- A finger grip for the phase slider of a microscope condenser, which also stops the slider at one end of its travel.
- It stands on the slider's front edge, which is 8 mm thick, in an M4 thread 8 mm deep at mid-thickness.
- The slider moves sideways in 26 mm steps, and each click takes 2 to 5 N.
- At the last step the corner of the fixed condenser mount is 2.56 mm from the thread's axis, right beside the slider's edge. The grip must meet it there, no more than 0.1 mm late and never before the click.
- From that corner the mount's round side, 38 mm in radius about the optical axis, curves away from the grip.
- Used many times a day with bare or gloved fingers and wiped with 70% ethanol.
- 400 a year.

This is a small turned pin whose stem diameter does the precise work.

- **Stem:** 5 mm across, so its side lies 2.5 mm from the thread's axis and meets the mount 0.06 mm after the last click. A 6 mm stem would stop the slider 0.44 mm short and leave the annulus off centre.
- **Head:** 10 mm across and 10 mm long, chamfered at the end for the fingers. It begins 14 mm out, where the mount's round side has curved away, so only the stem can touch.
- **Thread:** M4, ending 7 mm below the shoulder and so clear of the bottom of the 8 mm thread. A relief 1.5 mm wide lets the shoulder seat flat on the slider.
- **Strength:** the relief is the thinnest place, at 3.1 mm. A 5 N push at the far end, 24 mm out, gives about 41 MPa there (32 × 5 × 24 / (π × 3.1³)), which 6061-T6 takes easily.

It is tumbled to take off sharp edges, then black anodised.

The part in FreeCAD (millimetres):

```python
"""Slider grip."""

import FreeCAD as App
import Part
from FreeCAD import Vector

GRIP = [(3.2, -7), (4, -6.6), (4, -1.5), (3.1, -1.5), (3.1, 0), (5, 0), (5, 14), (10, 14), (10, 23), (8, 24)]


def turned(outside):
    """A round piece."""
    first, last = outside[0][1], outside[-1][1]
    points = [Vector(d / 2, 0, z) for d, z in [*outside, (0, last), (0, first)]]
    profile = Part.Face(Part.makePolygon([*points, points[0]]))
    return profile.revolve(Vector(0, 0, 0), Vector(0, 0, 1), 360)


result = turned(GRIP)
Part.show(result)
```
